A robot's wheel has a flat plastic cover, 3 mm thick, held by one M8 button-head screw in the middle. The screw's head is 14 mm across. The cover's square hole, 16.2 mm with 4.1 mm corner radii, sits on a 16 mm aluminium square that ends flush with the cover's outer face and has the M8 thread in it.

We need the piece between screw head and cover. It must keep the cover on when it is kicked, yet the screw's 5 kN clamp must go into the aluminium. It is in full view and turns with the wheel, indoors. The screw has 16 mm under its head and needs at least 12 mm of thread. Two per robot, 20 a year.

The screw head is narrower than the square, so by itself it would not hold the cover at all. A plain ring does it, turned and parted off from C45 bar and blackened, since it shows.

The square hole reaches 9.8 mm from the axis at its corners. At 26 mm outside diameter, less its chamfer, the ring laps the cover by 2.7 mm there and by 4.4 mm at the flats. The clamp passes straight down from the 14 mm head into the 16 mm square, at no more than 5,000 N / 90 mm² = 56 MPa, so the plastic is not squeezed.

The ring is 3 mm thick, which leaves 13 mm of screw in the thread. The bore is 9 mm, and both outer edges have a 0.5 mm chamfer.

The part in CadQuery (millimetres):

```python
"""Centre ring."""

import cadquery as cq

CLEAR = {3: 3.4, 4: 4.5, 5: 5.5, 6: 6.6, 8: 9}
LEAD = 0.5
CAP_RING_D, CAP_RING_T = 26, 3

ring = (
    cq.Workplane("XY")
    .circle(CAP_RING_D / 2)
    .extrude(CAP_RING_T)
    .edges("%CIRCLE")
    .chamfer(LEAD)
    .faces(">Z")
    .workplane()
    .hole(CLEAR[8])
)

result = ring
```
